- Joins a robot's elbow reducer to its forearm and lets the cable harness in. Datum: elbow axis is y; forearm along x; z to its underside.
- Reducer case: seat y = −105; flange Ø330; spigot Ø280, 67 toward +y; 32 M12 on Ø306. Grease behind it.
- Forearm: face x = 215, spigot Ø199.88 × 6, 20 M10 on Ø250, one 8 mm dowel on the same circle.
- Harness bulkhead: on the elbow axis, face y = 140, flange Ø112, body Ø72, four M5 on Ø96. Its leads run on into the forearm.
- Stop cups on the lower arm: met at radius 194, y −101 to −63, by faces at −46° and 85° from x toward z.
- Zero pin of the elbow (A3), Ø6: with the forearm square to the lower arm, it passes radially through a lug, at y −154 and −40° from x toward z, into the arm's Ø300 rim, which begins at y −146. The lug also carries a polyurethane buffer, Ø24 × 18 with an M6 stud.
- Loads: 6250 N m standing, 12.4 kN m peak; 150 kN on one stop face in a crash.
- Dusty, hosed. Quantity 300 a year.

The housing turns the load path through a right angle, from the reducer's ring to the forearm's. It must also keep grease away from plugs. A cored ductile iron casting gives a closed shell for both.

The drum is Ø336 with walls of about 24 mm, and a round neck runs from it to a Ø276 flange. Behind the reducer's bore a 12 mm wall shuts the grease off from the cable room.

The harness enters on the elbow axis through a Ø76 hole, so the joint only twists it.

Two horns, 44 mm wide, meet the stop cups. In a crash 150 kN acts 29 mm from a horn's root, where it is about 63 mm deep: 4.35 kN m on 28,800 mm³ gives 150 MPa, so they are cast on and need no bolts.

Only the joint faces, bores and threads are machined.

The model, in CadQuery:

```python
"""Elbow housing."""

import cadquery as cq

LEAD = 1
PITCH = {3: 0.5, 4: 0.7, 5: 0.8, 6: 1, 8: 1.25, 10: 1.5, 12: 1.75, 16: 2, 20: 2.5}
DOWEL = (8, 20)                         # ISO 2338, pressed in by half its length
ZERO_PINS = (12, 8, 6)                  # reamed holes that a pin or a two-pin gauge lines up at a joint's zero: A2, A1, the others

# Two-stage cycloidal unit; z = 0 is the seat of the case's flange, the carrier's face looks to +z.
MAIN_FLANGE = (330, 22)                 # diameter, height
MAIN_SPIGOT = (280, 67)                 # diameter, length
MAIN_CASE_SCREWS = (32, 12, 306)        # count, size, pitch circle

ARM_BACK = -146
ELBOW_SEAT = -105
ELBOW_STOP_Y, ELBOW_STOP_WIDTH = -82, 44        # of the block that carries A3's buffers, and of the elbow's horns that meet them
ELBOW_DRUM, ELBOW_WALL = 168, 24
HORN, HORN_ANGLES = (216, 26, 72), (-46, 85)    # they stop A3 behind and in front: radius of the tip, width there and at the root; their flanks' angles
LUG_BEVEL = (20, 30)                    # lets the elbow's lug pass the arm while the front buffer crushes: outward, backward
ELBOW_GLAND, BULKHEAD = 140, (112, 76, 96)      # on the A3 axis, where the harness only twists: y; flange, hole, pitch circle
ROOT = 215
ROOT_FLANGE = (138, 20)
ROOT_PILOT = 200
ELBOW_NECK = [(-20, 0, 4, 128), (70, 10, 13, 146), (140, 5, 7, 143), (ROOT - 14, 0, 0, 135)]     # x, centre, radius


def turn(axis, angle):
    return cq.Location((0, 0, 0), axis, angle)


def polar(plane, pcd, angles):
    return [cq.Location(plane) * turn((0, 0, 1), a) * cq.Location((pcd / 2, 0, 0)) for a in angles]


def ring(plane, count, pcd):
    return polar(plane, pcd, [360 * (k + 0.5) / count for k in range(count)])


def on_rim(plane, radius, angle, z=0):
    """A place on a cylinder about the plane's normal, looking outward."""
    return cq.Location(plane) * turn((0, 0, 1), angle) * cq.Location(cq.Plane.named("YZ", (radius, 0, z)))


def profile(points):
    """A sketch through (u, v) corners; a third number rounds that corner."""
    area = sum(a[0] * b[1] - a[1] * b[0] for a, b in zip(points, [*points[1:], points[0]]))
    corners = [p[:2] for p in points][::1 if area > 0 else -1]
    sketch = cq.Sketch().polygon([*corners, corners[0]])
    for u, v, *radius in points:
        if radius:
            sketch = sketch.vertices(cq.selectors.NearestToPointSelector((u, v, 0))).fillet(radius[0]).reset()
    return sketch


def turned(points, plane=cq.Plane.named("XY")):
    """The solid that a profile of (radius, z) sweeps about the plane's normal."""
    section = cq.Plane(plane.origin, plane.xDir, -plane.yDir)
    return cq.Workplane(section).placeSketch(profile(points)).revolve(360, (0, 0, 0), (0, 1, 0))


def rod(d, z0, z1, plane):
    return cq.Workplane(plane).workplane(offset=z0).circle(d / 2).extrude(z1 - z0)


def hole_shape(d, depth, tap=False):
    """What the drill, and the tap after it, leave."""
    r, bottom, mouth = d / 2, depth, [(d / 2, 0)]
    if tap:
        r, bottom = (d - PITCH[d]) / 2, depth + 3 * PITCH[d]
        mouth += [(d / 2, -depth), (r, -depth)]
    return turned([(0, 0), *mouth, (r, -bottom), (0, -bottom - 0.6 * r)])


def seat_shape(plane, d, depth):
    """A bore below a plane, with a lead-in."""
    return turned([(0, 0), (d / 2 + LEAD, 0), (d / 2, -LEAD), (d / 2, -depth), (0, -depth)], plane)


def eased(d):
    """The seat for a reducer's h7 spigot, in the middle of H7."""
    return d + (0.03 if d > 250 else 0.02)


ELBOW_ZERO = (154, -40)     # the A3 zero pin, with the forearm square to the arm: -y, angle on the elbow
ELBOW_PLANE = cq.Plane.named("XZ", (0, ELBOW_SEAT, 0))
ROOT_PLANE = cq.Plane.named("YZ", (ROOT, 0, 0))
GLAND_PLANE = cq.Plane((0, ELBOW_GLAND, 0), (1, 0, 0), (0, 1, 0))
LUG_Y = -120
ELBOW_LUG = turn((0, 1, 0), 37) * cq.Location((180, LUG_Y, -17))
BUFFER_PLACE = ELBOW_LUG * cq.Location((4, -10, 34))
ROOT_SCREWS = ring(ROOT_PLANE, 20, 250)
ROOT_DOWEL = polar(ROOT_PLANE, 250, [0])
ELBOW_GREASE = on_rim(ELBOW_PLANE, ELBOW_DRUM - 0.5, 180, -MAIN_SPIGOT[1] - 3)      # the outlet of A3, behind its reducer
ELBOW_RIBS, ELBOW_RIB = (142, 122), [(120, 125), (120, 152), (165, 150, 20), (ROOT - 16, 138), (ROOT - 16, 125)]     # on the neck: angles, and outline as (x, radius)
ELBOW_SEATS = {
    "face": rod(MAIN_FLANGE[0] + 8, 0, 60, ELBOW_PLANE),
    "case": seat_shape(ELBOW_PLANE, eased(MAIN_SPIGOT[0]), MAIN_SPIGOT[1] + 6),
    "root": seat_shape(ROOT_PLANE, ROOT_PILOT, 8),
    "bulkhead": rod(BULKHEAD[0] + 8, 0, 17, GLAND_PLANE),
}
# each place has its z pointing out of the work
ELBOW_HOLES = [
    (ring(ELBOW_PLANE, MAIN_CASE_SCREWS[0], MAIN_CASE_SCREWS[2]), hole_shape(MAIN_CASE_SCREWS[1], 27, tap=True)),
    (ROOT_SCREWS, hole_shape(10, 23, tap=True)),
    (ROOT_DOWEL, hole_shape(DOWEL[0], DOWEL[1] / 2 + 0.5)),
    (ring(GLAND_PLANE, 4, BULKHEAD[2]), hole_shape(5, 12, tap=True)),
    ([BUFFER_PLACE], hole_shape(6, 12, tap=True)),
    ([ELBOW_GREASE], hole_shape(10, 13, tap=True)),
    ([ELBOW_GREASE], hole_shape(5, 30)),
    ([on_rim(cq.Plane.named("XZ"), 205, ELBOW_ZERO[1], ELBOW_ZERO[0])], hole_shape(ZERO_PINS[2], 40)),
]


def elbow_shell(wall):
    """The drum about A3 with its domed far side, and the neck to the forearm."""
    r, back = ELBOW_DRUM - wall, -MAIN_SPIGOT[1] - 18 if wall else 0
    drum = turned([(0, back), (r - 2 * (not wall), back), (r, ELBOW_SEAT), (r - 1, -150, 110 - wall), (95 - wall / 2, -240 + wall, 50), (0, -240 + wall)], ELBOW_PLANE)
    if wall:
        neck = turned([(0, 20), (120, 20), (122, 140, 60), (ROOT_PILOT / 2 - 6, 178), (ROOT_PILOT / 2 - 6, ROOT + 30), (0, ROOT + 30)], cq.Plane.named("YZ"))
        return drum.union(neck.cut(rod(MAIN_FLANGE[0] + 30, back, 60, ELBOW_PLANE)))
    sections = [
        cq.Wire.makeCircle(radius, cq.Vector(0, 0, 0), cq.Vector(0, 0, 1)).moved(cq.Location(cq.Plane((x, y, z), (0, 0, -1), (1, 0, 0))))
        for x, y, z, radius in ELBOW_NECK
    ]
    neck = cq.Workplane(obj=cq.Solid.makeLoft(sections)).union(rod(2 * ROOT_FLANGE[0], -16, 0, ROOT_PLANE))
    return drum.union(neck.cut(rod(MAIN_FLANGE[0] + 2, 0, 60, ELBOW_PLANE)))


def elbow_lug():
    """It reaches over the lower arm's rim, for the zero pin."""
    bevel = (
        cq.Workplane("XZ", origin=(-20, ARM_BACK + 4 - LUG_Y, 34))
        .polyline([(0, 0), (LUG_BEVEL[0], 0), (0, -LUG_BEVEL[1])]).close()
        .extrude(30)
    )
    lug = (
        cq.Workplane("XY")
        .box(40, 84, 34, centered=(True, True, False))
        .union(cq.Workplane("XY").box(56, 60, 34, centered=(True, True, False)).translate((-12, 44, 0)))
        .edges("|Y").fillet(4)
        .cut(bevel)
    )
    return cq.Workplane(obj=lug.val().moved(ELBOW_LUG))


def elbow_body():
    body = elbow_shell(0)
    body = body.union(turned([(0, -12), (BULKHEAD[0] / 2 + 4, -12), (BULKHEAD[0] / 2 + 2, 0), (0, 0)], GLAND_PLANE))
    for a in ELBOW_RIBS:
        rib = cq.Workplane("XY").placeSketch(profile(ELBOW_RIB)).extrude(4, both=True)
        body = body.union(rib.rotate((0, 0, 0), (1, 0, 0), a))
    body = body.union(elbow_lug())
    (tip, narrow, wide), root, foot = HORN, ELBOW_DRUM - 16, ELBOW_DRUM - 3
    for a, way in zip(HORN_ANGLES, (1, -1)):
        outline = [(root, -10 * way), (foot, -10 * way), (foot, 0, 8), (tip, 0, 3), (tip, way * narrow, 6), (root, way * wide)]
        horn = (
            cq.Workplane("XZ", origin=(0, ELBOW_STOP_Y, 0))
            .placeSketch(profile(outline))
            .extrude(ELBOW_STOP_WIDTH / 2, both=True)
        )
        body = body.union(horn.rotate((0, 0, 0), (0, -1, 0), a))
    return body


def elbow_room():
    """The hollow through which the harness runs, walled off from the reducer's grease."""
    return elbow_shell(ELBOW_WALL).union(rod(BULKHEAD[1], -45, 30, GLAND_PLANE))


result = elbow_body().cut(elbow_room())
for seat in ELBOW_SEATS.values():
    result = result.cut(seat)
for places, hole in ELBOW_HOLES:
    result = result.cut(cq.Compound.makeCompound([hole.val().moved(p) for p in places]))
```
